Two opposed racks open and close a robot gripper, and a gear on the servo between them moves both.

All heights count from the servo horn's face. The horn has a central boss 10 mm across and 2 mm high, and eight M2.5 threads on a 22 mm circle. The racks are aluminium, module 0.8, 20° pressure angle, and fill 0.2 to 4.6 mm. Their pitch lines lie 14.4 mm to each side of the axis. A plastic lid closes the space at 4.9 mm, in a round room 31.6 mm across.

The jaws move 45 mm each. The servo gives 1.2 N m in steady use and 6 N m when stalled on an object. The teeth are greased at assembly. Make 100 a year.

Pitch lines 14.4 mm out at module 0.8 call for 36 teeth. I turn the blank from C360 brass, which cuts easily and runs well on aluminium racks with grease, then drill it and hob the teeth.

It is 4.6 mm thick. That covers the racks' full height and leaves 0.3 mm under the lid, which keeps the gear on its horn.

Screw heads don't fit. A 4.9 mm counterbore on the 22 mm circle would reach a radius of 13.45 mm, and the tooth roots are at 13.4. So the gear has four plain 2.6 mm holes for 2.5 mm drive pins set in the horn, and a 10.05 mm bore that centres it on the boss.

At stall each pin pushes with 6,000 / (4 x 11) = 136 N. Each rack takes 208 N at the teeth, about 155 MPa at the root over the 4.4 mm of mesh.

The model, in CadQuery:

```python
"""Gripper pinion. It sits on the horn's boss and four drive pins, and the lid keeps it there."""

import math
import cadquery as cq

LEAD_IN = 0.3
HORN_PCD = 22
PILOT_D = 10.05  # recess for the horn's boss
DRIVE_HOLE_D = 2.6
RACK_MODULE, GRIP_TEETH, GRIP_BACKLASH, GRIP_PINION_W = 0.8, 36, 0.08, 4.6


def polar(r, degrees):
    return r * math.cos(math.radians(degrees)), r * math.sin(math.radians(degrees))


def tip_diameter(module, teeth, shift=0):
    return module * (teeth + 2 + 2 * shift)


def gear_outline(module, teeth, shift, backlash):
    """20 degree involute teeth, the first on +X."""
    pressure, pitch_r = math.radians(20), module * teeth / 2
    base_r, tip_r, root_r = pitch_r * math.cos(pressure), tip_diameter(module, teeth, shift) / 2, pitch_r - module * (1.25 - shift)
    thickness = module * (math.pi / 2 + 2 * shift * math.tan(pressure)) - backlash

    def half(r):
        roll = math.acos(min(base_r / r, 1))
        return math.degrees(thickness / (2 * pitch_r) + math.tan(pressure) - pressure - math.tan(roll) + roll)

    start_r = max(base_r, root_r)
    mid_r = 0.6 * start_r + 0.4 * tip_r
    wheel = cq.Workplane("XY").moveTo(*polar(root_r, -half(root_r)))
    for k in range(teeth):
        at, following = 360 * k / teeth, 360 * (k + 1) / teeth
        if root_r < start_r:
            wheel = wheel.lineTo(*polar(start_r, at - half(start_r)))
        wheel = (
            wheel.threePointArc(polar(mid_r, at - half(mid_r)), polar(tip_r, at - half(tip_r)))
            .threePointArc(polar(tip_r, at), polar(tip_r, at + half(tip_r)))
            .threePointArc(polar(mid_r, at + half(mid_r)), polar(start_r, at + half(start_r)))
        )
        if root_r < start_r:
            wheel = wheel.lineTo(*polar(root_r, at + half(root_r)))
        wheel = wheel.threePointArc(polar(root_r, (at + following) / 2), polar(root_r, following - half(root_r)))
    return wheel.close()


pinion = (
    gear_outline(RACK_MODULE, GRIP_TEETH, 0, GRIP_BACKLASH)
    .extrude(GRIP_PINION_W)
    .faces(">Z")
    .workplane(origin=(0, 0, 0))
    .hole(PILOT_D)
)

# The chamfer at the mouth of the pilot bore
pinion = pinion.edges(cq.selectors.BoxSelector((-1, -1, -1), (1, 1, 1))).chamfer(LEAD_IN)

pinion = (
    pinion.faces(">Z")
    .workplane(origin=(0, 0, 0))
    .polarArray(HORN_PCD / 2, 0, 360, 4)
    .hole(DRIVE_HOLE_D)
)

result = pinion
```
